A toy car's greased gearbox closes along a flat seam. This is the half away from the wheel. Datum: axle line at the seam, x toward the motor, y across, depth from the seam.

- Seam outline of the other half: 22.4 high, x −11.2 to 25.8, then a motor cradle to x 37. At the rear a tab 5 wide reaches x −16.2, with a 2.6 mm hole at (−13.7, 0). Depth up to 12.
- At x 0 a 2 mm steel axle pin turns at 110 rpm, under up to 3 N, ending 8.05 deep. Its gear ends 1.8 deep and needs 0.15 float.
- At x 11.25 a fixed 2 mm pin ends 8.2 deep. Its gear bears on this half at 5.8.
- Pegs 1.5 × 2 at (−8.8, ±8.8) and (24, ±9.3).
- 2 mm tapping screws at (23.2, ±5.7), reaching 6.6 deep.
- 3 mm cross holes at (20.5, ±8.75).
- Motor 20 mm round, 15 over flats; 6 mm nose at x 25.8.
- A 1 mm elastic strap hooks on at x 31.6.
- 200,000 a year.

ABS moulds accurately, takes tapping screws and is a fair bearing for a slow, greased steel pin. The wall is 1.2 mm thick, so the floor lies 8.2 deep, and both pin holes stop there and keep the grease in.

The axle's boss rises to 1.95 deep, which leaves its gear 0.15 mm of float. Its bore is 6.25 mm long and 2.2 mm at the bottom. Less the 0.3 mm lead-in and the 0.15 mm beyond the pin's end, 5.8 mm of it bears. At 3 N the mean pressure is 3/(2 × 5.8) = 0.26 MPa, higher at the narrow end. The fixed pin's boss stops at 5.8, and its bore is only 0.02 mm over size at the bottom so that the pin stands firm. Both mouths have a lead-in for blind closing.

The screw holes start at 1.7 mm and the peg holes at 1.62. Half of the motor's cradle and a ramped hook with a 1 mm lip are moulded on, with a window under the lip so that the mould needs no slide there. The half also carries a small rear tab with a hole.

The part in build123d (millimetres):

```python
"""Inner housing. It lies turned over about X, so its levels are the gears' with their sign changed."""

import math
from build123d import *

DRAFT = 0.6
LEAN = math.tan(math.radians(DRAFT))
BOTTOM = (Align.CENTER, Align.CENTER, Align.MIN)
BOX_REAR, BOX_FRONT, BOX_H, BOX_W, BOX_R, BOX_EDGE, WALL = -11.2, 25.8, 22.4, 18.8, 4, 0.6, 1.2
FLOOR = BOX_W / 2 - WALL
CRADLE_END, CRADLE_WALL, CRADLE_PLAY = 37, 1, 0.1
TAB_L, TAB_W, TAB_T, TAB_HOLE = 5, 5, 2.6, 2.6
CROSS_HOLE, CROSS_AT = 3, [(20.5, s * 8.75) for s in (1, -1)]
BOX_SCREW_D = 2
BOX_SCREW_AT = [(23.2, s * 5.7) for s in (1, -1)]
PEG_D, PEG_H, PEG_AT = 1.5, 2, [(x, s * y) for x, y in ((-8.8, 8.8), (24, 9.3)) for s in (1, -1)]
HOOK_X, HOOK_L, HOOK_W, HOOK_LIP, HOOK_UNDER, HOOK_TOP = 31.6, 3, 4, 1, 9.8, 10.9
RUN = 0.2
SEAT_PLAY = 0.02
END_PLAY = 0.15
PIN_D = 2
PIN_BOSS = 4.4
PIN_LEAD = 0.3
MODULE = 0.5
FAST_PINION, FAST_WHEEL = (9, 0.4, 0.9, 1.45), (36, -0.4, 1.27, 1.25)
CENTRES = MODULE * (FAST_PINION[0] + FAST_WHEEL[0]) / 2
CROWN_Z = (-5.8, -4.25, -3.05, 1.3)  # as it runs: its teeth push it back onto its boss
FIRST_Z = (-1.8, -1.3, 0.6, 5.3)
MOTOR_D = 20
MOTOR_FLATS = 15
NOSE_D = 6


def rods(spots, d, z0, z1, draft=0, mode=Mode.ADD):
    """Round pins or holes at the spots, d across at z0 and narrowing by the draft toward z1."""
    h = abs(z1 - z0)
    with Locations(*[Location((x, y, z0), (0 if z1 > z0 else 180, 0, 0)) for x, y in spots]):
        if draft:
            Cone(d / 2, d / 2 - h * math.tan(math.radians(draft)), h, align=BOTTOM, mode=mode)
        else:
            Cylinder(d / 2, h, align=BOTTOM, mode=mode)


def block(x0, x1, y0, y1, z0, z1, mode=Mode.ADD):
    with Locations(((x0 + x1) / 2, (y0 + y1) / 2, (z0 + z1) / 2)):
        Box(abs(x1 - x0), abs(y1 - y0), abs(z1 - z0), mode=mode)


def flatted(d, flats, plane=Plane.XY):
    """A circle with two flats."""
    with BuildSketch(plane) as section:
        Circle(d / 2)
        Rectangle(2 * d, flats, mode=Mode.INTERSECT)
    return section.sketch


CRADLE_FLAT = MOTOR_FLATS / 2 + CRADLE_PLAY + CRADLE_WALL


def cradle_body(grow, x0, x1):
    """Half the motor's section, grown, from x0 to x1, with draft on both ends."""
    with BuildPart() as body:
        extrude(flatted(MOTOR_D + 2 * grow, MOTOR_FLATS + 2 * grow, Plane.YZ.offset(x0)), x1 - x0)
        with BuildSketch():
            with Locations(((x0 + x1) / 2, 0)):
                Rectangle(x1 - x0, 2 * MOTOR_D)
        extrude(amount=MOTOR_D, taper=DRAFT, mode=Mode.INTERSECT)
    return body.part


def gear_room():
    """The hollow of a housing half, round the bosses in its corners."""
    with BuildPart() as room:
        with BuildSketch() as plan:
            with Locations(((BOX_REAR + BOX_FRONT) / 2, 0)):
                Rectangle(BOX_FRONT - BOX_REAR - 2 * WALL, BOX_H - 2 * WALL)
            for spots, radius in ((CROSS_AT, 2.5), (BOX_SCREW_AT, 2.1), (PEG_AT[:2], 1.85), (PEG_AT[2:], 2.4)):
                with Locations(*spots):
                    Circle(radius, mode=Mode.SUBTRACT)
            fillet(plan.vertices(), 0.6)
        extrude(amount=FLOOR, taper=DRAFT)
    return room.part


def motor_room():
    """The cradle's hollow, and the seat of the motor's nose."""
    with BuildPart() as room:
        add(cradle_body(CRADLE_PLAY, BOX_FRONT - 0.05, CRADLE_END + 2))
        with Locations((BOX_FRONT - WALL / 2, 0, 0)):
            Cylinder(NOSE_D / 2 + 0.05, 3 * WALL, rotation=(0, 90, 0))
        split(bisect_by=Plane.XY)
        block(HOOK_X - HOOK_LIP - 0.2, HOOK_X, -HOOK_W / 2, HOOK_W / 2, 0, HOOK_UNDER)  # the window under the hook's lip
    return room.part


def housing_half():
    """What both halves share; the seam lies at z = 0."""
    with BuildPart() as half:
        with BuildSketch() as plan:
            with Locations(((BOX_REAR + BOX_FRONT) / 2, 0)):
                Rectangle(BOX_FRONT - BOX_REAR, BOX_H)
            fillet(plan.vertices().group_by(Axis.X)[0], BOX_R)
        extrude(amount=BOX_W / 2, taper=DRAFT)
        fillet(half.faces().sort_by(Axis.Z)[-1].edges().filter_by(lambda e: e.center().X < BOX_FRONT - 1), BOX_EDGE)
        add(cradle_body(CRADLE_PLAY + CRADLE_WALL, BOX_FRONT - WALL / 2, CRADLE_END))
        block(BOX_REAR - TAB_L, BOX_REAR + WALL / 2, -TAB_W / 2, TAB_W / 2, 0, TAB_T / 2)
        with BuildSketch(Plane.XZ):  # the strap's hook, ramped toward the motor
            Polygon((HOOK_X, CRADLE_FLAT - 0.5), (HOOK_X + HOOK_L, CRADLE_FLAT - 0.5), (HOOK_X + HOOK_L, CRADLE_FLAT + 0.6), (HOOK_X + 1, HOOK_TOP),
                    (HOOK_X - HOOK_LIP + 0.3, HOOK_TOP), (HOOK_X - HOOK_LIP, HOOK_TOP - 0.3), (HOOK_X - HOOK_LIP, HOOK_UNDER), (HOOK_X, HOOK_UNDER), align=None)
        extrude(amount=HOOK_W / 2, both=True)
        add([gear_room(), motor_room()], mode=Mode.SUBTRACT)
        rods([(BOX_REAR - TAB_L / 2, 0)], TAB_HOLE, 0, TAB_T, mode=Mode.SUBTRACT)
        rods(CROSS_AT, CROSS_HOLE + 0.1, 0, BOX_W / 2, DRAFT, Mode.SUBTRACT)
    return half.part


with BuildPart() as half:
    add(housing_half())
    for x, top, play in ((0, END_PLAY - FIRST_Z[0], RUN), (CENTRES, -CROWN_Z[0], SEAT_PLAY)):  # the axle's bearing and the gear pin's seat
        mouth = PIN_D + play + 2 * LEAN * (FLOOR - top)
        rods([(x, 0)], PIN_BOSS, FLOOR, top, 1)
        rods([(x, 0)], mouth, top, FLOOR, DRAFT, Mode.SUBTRACT)
        rods([(x, 0)], mouth + 2 * PIN_LEAD, top, top + PIN_LEAD + 0.1, 45, Mode.SUBTRACT)
    rods(PEG_AT, PEG_D + 0.12, 0, PEG_H + 2.5, DRAFT, Mode.SUBTRACT)
    rods(BOX_SCREW_AT, 0.85 * BOX_SCREW_D, 0, BOX_W / 2, DRAFT, Mode.SUBTRACT)
    rods(BOX_SCREW_AT, BOX_SCREW_D + RUN, 0, 0.4, 45, Mode.SUBTRACT)

result = half.part
```
